Inside the foam saddle of an exercise bike there must be a rigid base. Datum: the axis of the fore-and-aft slide under the saddle, at its middle; heights are above that axis.

- Support: a flat steel plate with its top at 42 mm. It is 108 mm wide at the back, narrows to 36 mm, and reaches from 98 mm behind the datum to 113 mm ahead.
- It is bolted down through three 9 mm holes in that plate: 82 mm behind the datum at 38 mm either side, and 45 mm ahead on the centre line.
- The foam reaches from 142 mm behind to 178 mm ahead and is 289 mm wide at most. It must cover the base all round.
- A hand lever under the nose swings up to 45 mm height, about 180 mm ahead.
- Loads: 1,600 N over the seat; 650 N at the tip of the nose when a rider slides forward.
- The foam is poured over it, so no hole may leak.
- 3,000 a year.

The nose decides this part, since it stands beyond any support. I bend it up 15° from 85 mm ahead of the datum: a flat nose would put the saddle's underside in the lever's way.

With 650 N at the tip, 75 mm from the bend, the moment is 49 N m. The neck is 56 mm wide, and in 4.76 mm plate that gives about 230 MPa. S355 carries it; a 3.04 mm plate would reach about 565 MPa and yield. The inside bend radius is 10 mm, gentle for that thickness.

The outline is laser cut, 224 mm across at the seat, so the wings carry the sit bones and still leave foam outside them. It ends 158 mm ahead, 20 mm inside the foam's nose. Corners are rounded to 10 mm so that they do not cut into the foam.

Three 8.2 mm holes take M8 weld studs, which hold the saddle down and close the holes before pouring. The pan is zinc plated.

The part in CadQuery (millimetres):

```python
"""Saddle pan."""

from math import cos, radians, sin, tan
import cadquery as cq


def polar(point, length, angle):
    return point[0] + length * cos(radians(angle)), point[1] + length * sin(radians(angle))


GA11 = 3.04
PLATE = 4.76
M8_FIT = 8.2
CARRIER_H = 39
STUDS = [(-82, 38), (-82, -38), (45, 0)]
PAN_T, PAN_Z, PAN_KNEE, PAN_RISE, PAN_R = PLATE, CARRIER_H + GA11, 85, 15, 10
PAN = [(-126, 55), (-85, 108), (-20, 112), (35, 48), (70, 28), (95, 28), (158, 14)]  # half outline


def both_ways(half):
    """A half outline and its mirror image about X."""
    return [(x, -y) for x, y in half] + [p for p in reversed(half) if p[1]]


def pan_plan():
    points = both_ways(PAN)
    return cq.Sketch().polygon(points + points[:1]).vertices().fillet(10)


# side view of the bent sheet
under_r = PAN_R + PAN_T
bend = (PAN_KNEE - under_r * tan(radians(PAN_RISE / 2)), PAN_Z + under_r)  # centre of the bend
tip = polar((PAN_KNEE, PAN_Z), 110, PAN_RISE)

sheet = (
    cq.Workplane("XZ")
    .moveTo(-150, PAN_Z)
    .lineTo(bend[0], PAN_Z)
    .threePointArc(polar(bend, under_r, PAN_RISE / 2 - 90), polar(bend, under_r, PAN_RISE - 90))
    .lineTo(*tip)
    .lineTo(*polar(tip, PAN_T, PAN_RISE + 90))
    .lineTo(*polar(bend, PAN_R, PAN_RISE - 90))
    .threePointArc(polar(bend, PAN_R, PAN_RISE / 2 - 90), (bend[0], PAN_Z + PAN_T))
    .lineTo(-150, PAN_Z + PAN_T)
    .close()
    .extrude(200, both=True)
)
pan = sheet.intersect(cq.Workplane("XY").placeSketch(pan_plan()).extrude(200))

# the nose's edge is square to the plate, with the plan's outline at mid-thickness
up = cq.Vector(-sin(radians(PAN_RISE)), 0, cos(radians(PAN_RISE)))
nose_face = pan.faces(cq.selectors.DirectionSelector(up * -1)).val()
slide_x, slide_z = polar((0, 0), PAN_T / 2 * tan(radians(PAN_RISE)), PAN_RISE)
nose = cq.Solid.extrudeLinear(nose_face.moved(cq.Location(cq.Vector(slide_x, 0, slide_z))), up * PAN_T)

beyond_neck = cq.Workplane("YZ", origin=(PAN_KNEE + 5, 0, 0)).rect(400, 400).extrude(200)
stud_holes = cq.Workplane("XY").pushPoints(STUDS).circle(M8_FIT / 2).extrude(60)

result = pan.cut(beyond_neck).union(cq.Workplane(obj=nose)).cut(stud_holes)
```
